A gas cylinder helps to hold up a heavy robot's arm. Its lower pin sits in two lugs on the turret floor, and this is the near one. Datum: the pin's axis and the robot's middle plane, with x to the rear and z toward the near side.

- Pin: 100 mm diameter. The cylinder's eye fills z = 0 to 48.
- A round cap, 200 across, closes the pin's outer end with eight M12 on a 156 mm circle.
- Turret floor: a machined face 680 mm below the pin, which can be drilled and tapped. It is round, with a radius of 610 mm about the turret's axis at x = 400, z = 0, and a step 25 mm high surrounds it. Within 270 mm of that axis a gear chamber leaves the floor only 40 mm thick, too thin for a blind M24 thread.
- A motor stands on the floor from x = 310 on.
- Load: 154 kN with the gas at its safety pressure. It points to the rear, at worst only 10 degrees below level, or to the front, at least 49 degrees below level.
- A cable clamp with an M12 stud goes 250 mm below the pin.
- Three a year.

A nearly level push 680 mm above the floor is mainly an overturning load, so the lug is a tall triangle with a long foot. Cast in steel in a sand mould, web, boss and foot come as one piece, and no weld lies in the stressed root.

The web is 46 mm thick and about 450 long where it meets the foot. The level part of the load gives 152 kN x 0.63 m = 96 kN m there, or 62 MPa. A sharp corner between web and foot would raise the stress just there and could tear as the casting cools, so it has a cast radius of 15 mm. The milled face for the bolts starts 18 mm from the web, which leaves 3 mm beside the radius. At both ends the web runs flush into the foot, so that no sharp corner is left there either.

The foot runs from x = -160 to 290, farther to the rear because the flatter push goes that way, and stops 20 short of the motor. Six M24 sit in a row beside the web. Tipping about either edge, the worst one sees about 73 kN, or an estimated 110 with prying, well under its preload. Two 20 mm dowels fix the place.

The boss is faced at z = 50 and 110. That leaves 2 mm beside the eye and 60 mm of bore for the pin.

CAD program (CadQuery, mm):

```python
"""Near lug."""

import math
import cadquery as cq

SHOULDER_HIGH = 2000
DRAFT, LEAD_IN, DRILL_POINT = 1.5, 1, 140
LIGHT_STOCK = 4
M12, M12_PITCH, M12_DRILL = 12, 1.75, 10.25
M24_CLEARANCE = 26
DOWEL_D = 20
HUB_T = 130
NECK_BOTTOM = 590
LUG_CLAMP_AT = (0, -250)
BALANCER_DROP = 600
BALANCER_PIN_D = 100
LUG_IN, LUG_T, LUG_R, LUG_FOOT, LUG_FOOT_T, LUG_FROM, LUG_TO = 50, 60, 100, 230, 50, -160, 290
LUG_BOLT_AT, LUG_BOLT_PITCH, LUG_DOWELS = (-130, 145), 50, [(-55, 200), (145, 200)]  # six M24 a side, which see 110 kN at most
LUG_ROOT_R = 15  # cast, between web and foot; the milled face starts 18 from the web
BALANCER_SCREW_R = 78
CAP_SCREWS = 8

MOTOR_FACE = NECK_BOTTOM + HUB_T
LUG_BOLTS = [(LUG_BOLT_AT[0] + LUG_BOLT_PITCH * k, LUG_BOLT_AT[1]) for k in range(6)]
LUG_UNDER, LUG_TOP_FROM = MOTOR_FACE - SHOULDER_HIGH + BALANCER_DROP, LUG_IN + LUG_T + 10


def revolved(profile):
    """A round body about z from its (radius, z) profile."""
    return cq.Workplane("XZ").polyline(profile).close().revolve(360, (0, 0), (0, 1))


def tapped(depth):
    """What an M12 hole takes away below its mouth at the origin."""
    r, drill_r, drill_depth = M12 / 2, M12_DRILL / 2, depth + 3 * M12_PITCH
    point = drill_r / math.tan(math.radians(DRILL_POINT / 2))
    return revolved(
        [(0, 0), (r, 0), (r, -depth), (drill_r, -depth), (drill_r, -drill_depth), (0, -drill_depth - point)]
    ).val()


def tangent_point(x, y, side):
    """Where the line from (x, y) touches the lug's eye."""
    angle = math.atan2(y, x) + side * math.acos(LUG_R / math.hypot(x, y))
    return LUG_R * math.cos(angle), LUG_R * math.sin(angle)


def balancer_lug_casting():
    """About the cylinder's lower pin."""
    low, top, web = LUG_UNDER - 6, LUG_UNDER + LUG_FOOT_T + LIGHT_STOCK + 4, LUG_IN + LUG_T - 8
    root = top + LUG_ROOT_R  # up to here the web is as long as the foot, and its ends leave no sharp corner
    parting = LUG_IN + 6
    middle = (LUG_FROM + LUG_TO) / 2

    foot = (
        cq.Workplane("XY", origin=(middle, (low + top) / 2, parting))
        .rect(LUG_TO - LUG_FROM, top - low)
        .extrude(LUG_FOOT - parting, taper=DRAFT)
    )
    casting = (
        cq.Workplane("XY", origin=(0, 0, parting))
        .moveTo(LUG_FROM, low)
        .lineTo(LUG_TO, low)
        .lineTo(LUG_TO, root)
        .lineTo(*tangent_point(LUG_TO, root, 1))
        .threePointArc((0, LUG_R), tangent_point(LUG_FROM, root, -1))
        .lineTo(LUG_FROM, root)
        .close()
        .extrude(web - parting, taper=DRAFT)
        .union(foot)
        .edges("|X")
        .edges(cq.selectors.NearestToPointSelector((middle, top, web)))
        .fillet(LUG_ROOT_R)
    )

    r, slope = LUG_R - 4, math.tan(math.radians(DRAFT))
    z0, z1 = LUG_IN, LUG_IN + LUG_T
    eye = revolved([(0, z0), (r - (parting - z0) * slope, z0), (r, parting), (r - (z1 - parting) * slope, z1), (0, z1)])
    return casting.union(eye)


# the foot's milled faces
under = cq.Workplane("XY", origin=(0, LUG_UNDER - 20, 0)).box(800, 20, LUG_FOOT, centered=(True, False, False))
over = cq.Workplane("XY", origin=(0, LUG_UNDER + LUG_FOOT_T, LUG_TOP_FROM)).box(
    800, 20, LUG_FOOT - LUG_TOP_FROM, centered=(True, False, False)
)
lug = balancer_lug_casting().cut(under).cut(over)

# the balancer's pin and the screws of its cap
eye_face = cq.Workplane("XY", origin=(0, 0, LUG_IN + LUG_T))
cap_screw, clamp_screw = tapped(26), tapped(23)
lug = (
    lug.copyWorkplane(eye_face)
    .pushPoints([(0, 0)])
    .cskHole(BALANCER_PIN_D, BALANCER_PIN_D + 2 * LEAD_IN, 90, depth=LUG_T + 1)
    .cut(eye_face.polarArray(BALANCER_SCREW_R, 0, 360, CAP_SCREWS).eachpoint(lambda loc: cap_screw.moved(loc), True))
)

# bolts and dowels through the foot
foot_face = cq.Workplane("XZ", origin=(0, LUG_UNDER, 0))
lug = lug.copyWorkplane(foot_face).pushPoints(LUG_BOLTS).hole(M24_CLEARANCE, LUG_FOOT_T + 1)
lug = lug.copyWorkplane(foot_face).pushPoints(LUG_DOWELS).hole(DOWEL_D, LUG_FOOT_T + LIGHT_STOCK)

# the clamp's screw in the web
lug = lug.cut(cq.Workplane(obj=clamp_screw).translate((*LUG_CLAMP_AT, LUG_IN + LUG_T - 8)))

result = lug
```
